A hoist under an overhead vehicle turns by 180° to point a wafer pod's door at the tool. A worm reducer drives it through a toothed belt, and this is the small pulley on the reducer's shaft.

- Belt: HTD 5M, 9 mm wide. The large pulley has 80 teeth and must turn five times slower.
- The large pulley's torque is limited to 16 N m, and to twice that for a moment.
- Heights from the plate through which the shaft rises: belt's middle 8 mm, shaft's end 14 mm, underside of the slide's carriage 16 mm.
- Shaft: 10 mm, with a key 3 wide and 10 long, centred on the belt.
- Around the shaft there is a free radius of 19 mm. The reducer is shifted by up to 2 mm to tension the belt.
- Two loose flanges, 30 mm across and 2 mm thick, with a 16.94 mm bore, are pressed on to guide the belt.
- 300 a year, for a clean room.

Five to one against 80 teeth gives 16 teeth, on a pitch radius of 12.7 mm. The pulley carries 16 / 5 = 3.2 N m, which is 251 N in the belt.

Height is scarce: 16 mm between plate and carriage. The pulley is 15 mm long and centred on the belt, so it runs 0.5 mm clear of both. Above the shaft's end only 2 mm is left, too little for a screw head. The bore is therefore 0.03 mm tight and shrunk on, which holds the pulley lengthwise, while the key takes the torque. It must not be pressed on cold: some 80 MPa on 380 mm² of shaft, with a friction of 0.1, makes 3 kN, too much for the bearings of so small a reducer. Heated from 20 to 180 °C, the bore opens by 0.038 mm, and the pulley slides on, down to a 0.5 mm shim on the plate that is drawn out afterwards. That leaves 0.008 mm to spare, and the flanges, 0.06 mm tight on the hub, squeeze the bore by 0.01 to 0.02 mm. They are therefore pressed on first, and the bore is finished to size after them.

The teeth are 10 mm wide for the 9 mm belt. A 17 mm hub at each end takes a pressed flange, and leaves 2.1 mm of metal over the keyway. With its flanges the pulley reaches 15 mm from the axis, so it can shift 2 mm within the 19 mm radius.

It is 6061-T6: turned, then toothed and left bare; whether its teeth shed metal is to be tested.

The part in FreeCAD (millimetres):

```python
"""Turn pulley. Its axis is z; z = 0 is the belt's middle, 8 mm above the plate."""

import math
import FreeCAD as App
import Part
from FreeCAD import Vector

Z = Vector(0, 0, 1)
TURN_TEETH = (16, 80)
BELT_PITCH = 5
BELT_LAND = 0.572
PULLEY_GROOVE = (3.2, 2.2)
TURN_HUB = 17
TIGHT = 0.03
KEYS = {25: (8, 4, 3.3), 20: (6, 3.5, 2.8), 15: (5, 3, 2.3), 10: (3, 1.8, 1.4)}  # DIN 6885 by shaft: width, depth in shaft and hub


def pm(v):
    return -v, v


def boss(d, z):
    """A round boss from z[0] to z[1]."""
    return Part.makeCylinder(d / 2, z[1] - z[0], Vector(0, 0, z[0]))


def keyed_bore(d, z, tight=0):
    width, _, deep = KEYS[d]
    key = Part.makeBox(d / 2 + deep, width, z[1] - z[0], Vector(0, -width / 2, z[0]))
    return boss(d - tight, z).fuse(key)


def pitch_radius(teeth):
    return teeth * BELT_PITCH / (2 * math.pi)


def pulley_teeth(teeth, z, start=0):
    """An HTD 5M rim with a groove at the angle start."""
    tip = pitch_radius(teeth) - BELT_LAND
    width, depth = PULLEY_GROOVE
    r = width / 2
    bottom = tip - depth
    outside = tip + depth

    # Round-bottomed groove, open past the tip
    a = Vector(bottom + r, r, z[0])
    b = Vector(bottom + r, -r, z[0])
    c = Vector(outside, -r, z[0])
    d = Vector(outside, r, z[0])
    profile = Part.Wire([
        Part.Arc(a, Vector(bottom, 0, z[0]), b).toShape(),
        Part.LineSegment(b, c).toShape(),
        Part.LineSegment(c, d).toShape(),
        Part.LineSegment(d, a).toShape(),
    ])
    groove = Part.Face(profile).extrude(Vector(0, 0, z[1] - z[0]))
    grooves = [groove.rotated(Vector(0, 0, 0), Z, start + i * 360 / teeth) for i in range(teeth)]
    return boss(2 * tip, z).cut(grooves)


def make_turn_pulley():
    p = boss(TURN_HUB, pm(7.5))
    p = p.fuse(pulley_teeth(TURN_TEETH[0], pm(5))).removeSplitter()
    return p.cut(keyed_bore(10, pm(8), TIGHT)).removeSplitter()


result = make_turn_pulley()
Part.show(result)
```
